Picked cotton is poured from above into this store on a small robot, which must hold 0.35 litre and be emptied by hand. Coordinates: x right and y back from the deck's middle, heights from the deck. Below 99 mm there is room from x = 57 to 111 between walls at y = -24 and 65. Above that, an arm and a lid need the space right of x = 57 and ahead of y = 63. Cotton arrives behind y = 37, over a width from x = -2 to 100, below a motor at 168 mm; there, from 62 mm up, the way is also free to the left of x = 57 and behind y = 65. The deck has M3 threads at (66, -15), (102, -15) and (84, 46), and screw heads of 5.7 mm standing up at (72.5, 60) and (96.5, 60). Two a year.

The shape is a tub with an offset funnel, needed twice a year, so I print it in one piece in PETG. Joints inside would catch fibre.

The tub fills the room between the walls with 0.5 mm to spare. Inside it measures 50 × 86 × 97 mm, or 0.42 litre. Walls are 1.2 mm, and the leaning ones 1.04 mm, as loose cotton hardly presses on them, and the floor is 2 mm.

The funnel starts at 62 mm and opens to 102 × 88 mm at 167 mm, just under the motor. Its left and rear walls lean out by about 30° from upright, and their common corner by 39°. That is steep enough for cotton to slide, and it prints on its floor without supports.

Above 99 mm the part that arm and lid need is cut away. Three holes in the floor take the deck screws, and two of 6.2 mm clear the screw heads.

CAD program (CadQuery, mm):

```python
"""Hopper. The store. The shell is its lid, and it is emptied by hand with the shell open. Origin on the middle of the deck."""

import cadquery as cq

WALL = 2  # thickness of the floor
M3_CLEAR = 3.4
HEAD_CLEAR = 6.2
REAR_RIGHT = (105, 74)  # the rear right wheel motor's face
BRACKET_HOLES = 28
BRACKET_ROWS = (8.5, 32.5)
BIN_X = (57, 137)
BIN_Y = (-26, 65)
BIN_H = 99
BIN_T = 1.9
HOPPER_X, HOPPER_Y, HOPPER_WALL = (BIN_X[0] + 0.5, 110), (BIN_Y[0] + BIN_T + 0.5, BIN_Y[1] - 0.5), 1.2
FUNNEL_X = (-2, 100)
FUNNEL_Y = (37, 125)
FUNNEL_H = (62, 167)
HOPPER_SCREWS = [(66, -15), (102, -15), (84, 46)]
BIN_CLEAR = [(REAR_RIGHT[0] - row, REAR_RIGHT[1] - BRACKET_HOLES / 2) for row in BRACKET_ROWS]


def slab(xs, ys, zs):
    return cq.Workplane("XY", origin=(xs[0], ys[0], zs[0])).box(xs[1] - xs[0], ys[1] - ys[0], zs[1] - zs[0], centered=False)


def hopper_body(inset):
    """A tub between the two walls and a funnel that rises from it to just under the motor; with inset, their room."""
    (left, right), (front, back), (throat, mouth) = HOPPER_X, HOPPER_Y, FUNNEL_H
    funnel = (
        cq.Workplane("XY")
        .workplane(offset=throat)
        .moveTo(left + inset, FUNNEL_Y[0] + inset)
        .rect(FUNNEL_X[1] - left - 2 * inset, back - FUNNEL_Y[0] - 2 * inset, centered=False)
        .workplane(offset=mouth - throat)
        .moveTo(FUNNEL_X[0] + inset, FUNNEL_Y[0] + inset)
        .rect(FUNNEL_X[1] - FUNNEL_X[0] - 2 * inset, FUNNEL_Y[1] - FUNNEL_Y[0] - 2 * inset, centered=False)
        .loft(ruled=True)
    )
    tub = slab((left + inset, right - inset), (front + inset, back - inset), (WALL if inset else 0, BIN_H))
    return funnel.union(tub)


hopper = (
    hopper_body(0)
    .cut(hopper_body(HOPPER_WALL))
    .cut(slab(HOPPER_X, (0, HOPPER_Y[1] - HOPPER_WALL), (BIN_H, FUNNEL_H[1])))  # room for the right arm and the shut shell
    .cut(cq.Workplane("XY").pushPoints(HOPPER_SCREWS).circle(M3_CLEAR / 2).extrude(WALL))
    .cut(cq.Workplane("XY").pushPoints(BIN_CLEAR).circle(HEAD_CLEAR / 2).extrude(WALL))
)

result = hopper
```
